A small moving coil presses a sample with up to 1 N. It floats in a steel pot with a magnet at its centre, and this part leads the magnet's field outward through the coil. The force per ampere must not change along the stroke.

Heights are from the pot's underside, all on one axis:

- Magnet: 22 mm in diameter, its top at 18 mm.
- Pot: bore 30 mm, rim at 24 mm.
- Coil winding at mid-stroke: from 14.7 to 27.3 mm. It moves 2.5 mm each way, with stops at 3 mm.
- The coil's former has a 23.5 mm bore and must never touch. Its closed top comes down to 25.5 mm.
- The air inside is dry nitrogen, near 40 °C.
- One per instrument, 40 a year.

Constant force asks first that the same number of turns always lies between pole and pot. The winding is 12.6 mm long and moves 3 mm each way to its stops, so the pole may be at most 12.6 − 6 = 6.6 mm high. It is 6 mm. From the magnet's top at 18 mm it reaches 24 mm, level with the pot's rim, and the winding overlaps both its ends even at the stops.

This alone does not keep the force constant. Across a 4 mm gap the field also spreads past the pole's ends, more strongly beside the magnet than above the rim. By a plane-field estimate, the winding at mid-stroke takes in as much field as 9.7 mm of full gap, but only 8.7 mm when it stands 2.5 mm higher. The force per ampere so falls by about a tenth there, and the pole as drawn misses the need by that much. Before the instrument is used, the force must be calibrated along the stroke, and the current corrected for the coil's position, which the instrument measures.

The diameter is 22 mm, that of the magnet. This leaves 0.75 mm to the former all round, and 4 mm of gap to the pot for former and winding. Above it, the former's top keeps 1.5 mm.

Free-cutting steel carries the field and turns easily from bar. Nickel plating keeps off rust, and 0.3 mm chamfers break the edges. It is bonded to the magnet, which also pulls it down.

The part in FreeCAD (millimetres):

```python
"""Pole piece. z = 0 is its underside, on the magnet's top, 18 mm above the pot's underside."""

import FreeCAD as App
import Part
from FreeCAD import Vector

POT_H = 24
POT_FLOOR = 6
MAGNET = (22, 12)

part = Part.makeCylinder(MAGNET[0] / 2, POT_H - POT_FLOOR - MAGNET[1])
rims = [e for e in part.Edges if isinstance(e.Curve, Part.Circle)]
part = part.makeChamfer(0.3, rims)

result = part
Part.show(result)
```
